One of two crossed levers in a pair of hose clamp pliers. It joins a handle to a swivelling jaw pad. Datum: pivot axis, X towards the jaws, Z = 0 the tool's mid-plane.

- Turns on a 7 mm pivot shoulder, 4.2 mm long. Around the pivot it must stay below Z = −0.1; the other arm lies above.
- Jaw end and handle end are both centred on Z = 0.
- Jaw pad: turns on a 6 mm pin at (54, 15), in a 4.4 mm wide fold. The fold's inner face is 13.3 mm from the pin towards −Y, with 1.5 mm radii in its corners, and its heel reaches 31.5 mm behind the pin. It swings 12.5° each way, then may rest on the arm.
- Handle: a channel 4.5 mm wide inside, starting 26.5 mm from the pivot, with 4.8 mm rivets at (−29.2, −15.0) and (−45.1, −19.2).
- Load: 650 N at the pad pin towards +Y, balanced by 35 N·m from the handle.
- Oil, coolant, damp. 50,000 a year.

The fold, channel and pivot shoulder all suit a 4 mm plate, so the arm is blanked from C45 strip. The middle has to lie below the two ends, so a 2.1 mm step is pressed on each side of the boss. Both steps run out where the pad and the channel begin.

The pad's heel swings into the throat, which sets how much metal can stay there. One R18 sweep leaves 8.9 mm but does not quite clear it: the radii in the fold meet the arm's edges at 12.2°, and at 12.5° they would overlap by 0.17 mm. The sweep must move 0.4 mm towards the finger's outer edge, which leaves 8.5 mm. The load acts 27 mm ahead: 650 × 27 / 53 mm³ = 330 MPa, about 385 MPa on the inside of the curve; with 8.5 mm left, 365 and about 425 MPa. Soft C45 would yield, so the arm is hardened to 42 to 46 HRC and then blackened.

The finger ends in a 9 mm radius eye and a rounded nose, which stops the pad at one end of its swing. Holes that turn get 0.2 mm of play (7.2 and 6.2 mm); the riveted ones get 0.1 mm. A 2 mm radius between tail and boss suits the blanking punch.

CAD program (CadQuery, mm):

```python
"""Upper arm, drawn upside down: in the tool it lies on top of the other arm."""

from math import acos, cos, radians, sin
import cadquery as cq

sheet = 1.5  # handles and pads
rivet_play, pin_play = 0.1, 0.2  # holes of fixed and of turning joints
arm_t, boss_r, arm_gap = 4, 14.5, 0.2  # cold-rolled strip
tail_angle, tail_w = 14.5, 14.5
tail_rivets = (32, 48.5)
step, step_length = (arm_t + arm_gap) / 2, 8.8
jaw_step_at = 13.8
tail_step_at = 17.5  # a like step at each handle's mouth brings the grips into one plane
pad_at = (54, 15)
eye_at, eye_r = (55.5, 16), 9
nose_at, nose_r = (65, 9.8), 5  # stops the pad
finger_slants = (-98, 38, 100.5)  # where the inner, front and outer edges face
throat, throat_r = [(14, 0), (20.5, 13.5)], 18  # one sweep round the heel of the swinging pad, which touches it at 12.2°
crotch_r = 2  # the blanking punch needs a round corner between tail and boss
neck_w = arm_t + 0.5 + 2 * sheet
pad_w = arm_t + 0.4 + 2 * sheet
collar_d, collar_h = 11, 6.4  # holds the upper arm down and carries the spring's coil
# the steps of each rivet, as diameter and length
pivot_rivet = [(collar_d, collar_h), (7, arm_t + arm_gap), (5.5, arm_t)]
handle_rivet = [(4.8, neck_w)]
pad_rivet = [(6, pad_w - sheet), (4.5, sheet)]  # the shoulder keeps the fold open, so that the pad swivels
tail_frame = cq.Plane.XY().rotated((0, 0, tail_angle))
tail_holes = [(-s, -tail_w / 2) for s in tail_rivets]


def polar(r, angle, centre=(0, 0)):
    return (centre[0] + r * cos(radians(angle)), centre[1] + r * sin(radians(angle)))


def corner(point):
    return cq.selectors.NearestToPointSelector((*point, 0))


def tail_hole(pin):
    return pin[-1][0] + rivet_play


def shoulder_hole(pin, play=pin_play):
    return pin[-2][0] + play


def arm_blank(height):
    """The arm seen from above, with its finger toward +y."""
    inner, front, outer = finger_slants
    finger = (
        cq.Workplane()
        .polyline([(0, 0), *throat, polar(nose_r, inner, nose_at), polar(nose_r, front, nose_at),
                   polar(eye_r, front, eye_at), polar(eye_r, outer, eye_at), polar(boss_r, outer)])
        .close()
        .extrude(height, both=True)
        .edges("|Z").edges(corner(throat[1])).fillet(throat_r)
    )
    boss = cq.Workplane(tail_frame).circle(boss_r).extrude(height, both=True)
    eye = cq.Workplane().moveTo(*eye_at).circle(eye_r).extrude(height, both=True)
    nose = cq.Workplane().moveTo(*nose_at).circle(nose_r).extrude(height, both=True)
    tail = (
        cq.Workplane(tail_frame)
        .lineTo(-tail_rivets[1], 0)
        .tangentArcPoint((-tail_rivets[1], -tail_w), relative=False)
        .lineTo(0, -tail_w)
        .close()
        .extrude(height, both=True)
    )
    return (
        finger.union(boss).union(eye).union(nose).union(tail)
        .edges("|Z").edges(corner(polar(boss_r, 180 + tail_angle))).fillet(crotch_r)
    )


def stepped_plate(reach=80):
    """The boss lies one step below finger and tail, so that crossed arms bring pads and handles into one plane."""
    r = (step_length**2 + step**2) / (4 * step)
    turn = acos(1 - step / (2 * r))
    low, high, halves = -arm_t / 2, arm_t / 2, []
    for start, angle, side in ((jaw_step_at, 0, 1), (tail_step_at, 180 + tail_angle, -1)):
        # where the rising arc passes into the levelling one
        bends = [(start + (r - z) * sin(turn), z - step + (r - z) * (1 - cos(turn))) for z in (low, high)]
        end = start + step_length
        plate = (
            cq.Workplane("XZ")
            .moveTo(-reach, low - step)
            .lineTo(start, low - step)
            .tangentArcPoint(bends[0], relative=False)
            .tangentArcPoint((end, low), relative=False)
            .lineTo(reach, low)
            .lineTo(reach, high)
            .lineTo(end, high)
            .tangentArcPoint(bends[1], relative=False)
            .tangentArcPoint((start, high - step), relative=False)
            .lineTo(-reach, high - step)
            .close()
            .extrude(reach, both=True)
            .rotate((0, 0, 0), (0, 0, 1), angle)
        )
        half_space = cq.Workplane(origin=(side * reach / 2, 0, 0)).box(reach, 2 * reach, reach)
        halves.append(plate.intersect(half_space))
    return halves[0].union(halves[1])


pivot_hole = shoulder_hole(pivot_rivet)

pin_holes = (
    cq.Workplane()
    .circle(pivot_hole / 2)
    .moveTo(*pad_at)
    .circle(shoulder_hole(pad_rivet) / 2)
    .extrude(arm_t * 2, both=True)
)
handle_holes = (
    cq.Workplane(tail_frame)
    .pushPoints(tail_holes)
    .circle(tail_hole(handle_rivet) / 2)
    .extrude(arm_t * 2, both=True)
)

result = arm_blank(arm_t * 2).intersect(stepped_plate()).cut(pin_holes).cut(handle_holes)
```
